Each fixed contact of a 12 kV disconnector stands on a seat that bridges two insulating posts. One design must serve the hinge and the jaw end: six a switch, 1800 a year.

Take the point midway between the posts as datum. The posts' tops are 76 mm across, 110 mm apart, with M12 threads 22 mm deep. The copper contact stands on the seat, 20 mm above the posts, with two M12 threads in its underside, 14 mm either side of the datum and square to the line of posts. Its terminal hangs down against the seat's side, 30 mm from that line. At the hinge end two M10 bolts also pull the terminal to the seat, 27 mm either side of the datum and 10 mm above the posts.

The earthed rail lies 130.5 mm below the posts' tops, and 125 mm of air must remain. Neighbouring poles allow 160 mm along the line of posts. A fault pushes the contact along that line with 3 kN, half to each 130 mm post.

The seat ties two posts into one stiff support and takes screws from three sides, so it is a solid block: S235 flat bar, milled to 60 x 145 x 20 mm and zinc-plated.

The contact's two screws come from below. An M12 cap head with its spring washer is 14.5 mm high, and standing proud it would leave only 116 mm of air to the rail. The heads therefore sink into 15 mm counterbores, with 5 mm of steel left to clamp. The post screws sink in the same way from above.

The side toward the terminal has two M10 threads, 20 mm deep, at mid-height. They pass between the counterbores with at least 12 mm of steel on either side. The jaw end leaves them empty, which lets one part serve both places.

If a post were held only at its head, it would bend the seat with 1500 N x 130 mm = 195 N m. At the post counterbore 40 mm of full-height width remains, so the stress is about 73 MPa.

CAD program (FreeCAD, mm):

```python
"""Contact seat. Bridges a pair of posts; a contact is screwed on from below, and its terminal lies against the +x face. One seat serves both ends of a pole."""

import FreeCAD as App
import Part
from FreeCAD import Vector

post_pair = 110
head_thread = (12, 22)
seat_width, seat_length, seat_thick, seat_edge = 60, 145, 20, 1
seat_bolt_pitch, seat_thread = 54, 10
seat_bolt_depth, seat_screw_sunk = 20, 15
contact_thread = 12
contact_screw_pitch = 28
edge_radius = 2
clear = {4: 4.5, 6: 6.6, 8: 9, 10: 11, 12: 13.5, 16: 17.5}
pitch = {4: 0.7, 6: 1, 8: 1.25, 10: 1.5, 12: 1.75, 16: 2}
tap_drill = {4: 3.3, 6: 5, 8: 6.8, 10: 8.5, 12: 10.2, 16: 14}
counterbore = {12: 20}


def tapped(thread, depth):
    """The room of a blind tapped hole, from z = 0 downward, with its drilled end."""
    drilled, r = depth + 3 * pitch[thread], tap_drill[thread] / 2
    down = Vector(0, 0, -1)
    room = Part.makeCylinder(thread / 2, depth, Vector(0, 0, 0), down)
    drill = Part.makeCylinder(r, drilled, Vector(0, 0, 0), down)
    tip = Part.makeCone(r, 0, 0.6 * r, Vector(0, 0, -drilled), down)
    return room.multiFuse([drill, tip]).removeSplitter()


def screw_room(thread, base, direction):
    """The room of a counterbored screw hole through the seat, from base along direction."""
    hole = Part.makeCylinder(clear[thread] / 2, seat_thick, base, direction)
    sunk = Part.makeCylinder(counterbore[thread] / 2, seat_screw_sunk, base, direction)
    return hole.fuse(sunk).removeSplitter()


seat = Part.makeBox(seat_width, seat_length, seat_thick, Vector(-seat_width / 2, -seat_length / 2, 0))
upright = [e for e in seat.Edges if abs(e.CenterOfMass.z - seat_thick / 2) < 1e-4]
seat = seat.makeFillet(edge_radius, upright)
top = [e for e in seat.Edges if abs(e.CenterOfMass.z - seat_thick) < 1e-4]
seat = seat.makeChamfer(seat_edge, top)

for y in (-post_pair / 2, post_pair / 2):
    seat = seat.cut(screw_room(head_thread[0], Vector(0, y, seat_thick), Vector(0, 0, -1)))
for x in (-contact_screw_pitch / 2, contact_screw_pitch / 2):
    seat = seat.cut(screw_room(contact_thread, Vector(x, 0, 0), Vector(0, 0, 1)))
for y in (-seat_bolt_pitch / 2, seat_bolt_pitch / 2):
    room = tapped(seat_thread, seat_bolt_depth)
    room.Placement = App.Placement(Vector(seat_width / 2, y, seat_thick / 2), App.Rotation(Vector(0, 1, 0), 90))
    seat = seat.cut(room)

result = seat.removeSplitter()
Part.show(result)
```
